Two flat covers close the flanks of a robot's forearm, and each needs a splash seal. One shape should serve both flanks: 200 a year.

Take the wrist axis as datum, with x pointing forward and z up.

- **Cover outline:** radius 46 round the datum. Straight tangents run back to z = ±53 at x = −88, blended there with radius 80. From there it is parallel to the rear edge at x = −204, with 16 mm corners.
- **Cover's contact:** a wall 2.5 mm thick along that outline, and a 14 mm round boss at each screw.
- **Screws:** M3 at (−195, ±44), (−88, ±48) and (0, ±43). Each has a 2.8 mm pin 3.6 mm before and behind it, which stands on the forearm and keeps the gap at 1 mm.
- **Forearm:** flat, with a bore of up to 80.8 mm round the datum, chamfered 0.3 mm. Its other openings stay within z = ±40 and reach back no further than x = −184.

The covers are light nylon and come off for belt service.

Light covers on six M3 screws call for a seal that gives way easily. I use closed-cell foam, 1.5 mm thick, which the pins let down to 1 mm. Laser cutting makes the long ring without a die.

The band is 5.8 mm wide. Round the bore the forearm offers 46 − 40.4 − 0.3 = 5.3 mm of flat. The band already hangs 0.5 mm over that edge, and a wider one would only hang further into the hole. It is still more than twice the cover's wall, which leaves room for a cover that sits a little off.

At each screw the band swells to a 14 mm disc, the size of the cover's boss. A slot of 10.6 × 3.4 mm lets the screw and both pins through. The outline is the same above and below its middle line, so one piece fits either flank.

The weak spot is at the two screws beside the bore. Little more than 1 mm of foam remains outside the slots there, and the discs hang nearly 5 mm past the flat, over the bore.

The part in OpenSCAD (millimetres):

```openscad
// Side gasket, drawn lying flat: the wrist axis is at x = 320, y is the brief's z, and the thickness runs along z.

$fn = 180;

FOREARM = 320;
FOAM_T = 1.5;
STOP_PITCH = 7.2;
CLEAR_3 = 3.4;
FOREARM_BACK = 116;
FOREARM_KNEE = 232;
FOREARM_HIGH = 53;
FORK_R = 46;
SIDE_COVER_SCREWS = [for (p = [[125, 44], [FOREARM_KNEE, 48], [FOREARM, 43]], s = [1, -1]) [p.x, s * p.y]];

// Points along an arc, from angle a to angle b.
function arc(centre, r, a, b) =
    let (n = ceil(abs(b - a) / 360 * $fn))
    [for (i = [0:n]) centre + r * [cos(a + (b - a) * i / n), sin(a + (b - a) * i / n)]];

module stop_slots(screws) {
    for (spot = screws)
        translate(spot)
            hull()
                for (s = [-1, 1])
                    translate([s * STOP_PITCH / 2, 0])
                        circle(d = CLEAR_3);
}

// Parallel as far as the knee, then tapering to the round end of the fork.
module forearm_outline(inset = 0) {
    run = FOREARM - FOREARM_KNEE;
    lean = atan2(FOREARM_HIGH, run) - asin(FORK_R / norm([run, FOREARM_HIGH]));
    r = FORK_R - inset;
    high = FOREARM_HIGH - inset;
    back = FOREARM_BACK + inset;
    corner = 16 - inset;
    x = FOREARM + r * sin(lean);
    z = r * cos(lean);

    knee_r = 80;
    bend = atan2(high - z, x - FOREARM_KNEE);
    knee_x = FOREARM_KNEE - knee_r * tan(bend / 2);

    polygon(concat(
        arc([FOREARM, 0], r, lean - 90, 90 - lean),
        arc([knee_x, high - knee_r], knee_r, 90 - bend, 90),
        arc([back + corner, high - corner], corner, 90, 180),
        arc([back + corner, corner - high], corner, 180, 270),
        arc([knee_x, knee_r - high], knee_r, 270, 270 + bend)
    ));
}

linear_extrude(FOAM_T)
    difference() {
        forearm_outline();
        difference() {
            forearm_outline(5.8);
            for (spot = SIDE_COVER_SCREWS)
                translate(spot)
                    circle(d = 14);
        }
        stop_slots(SIDE_COVER_SCREWS);
    }
```
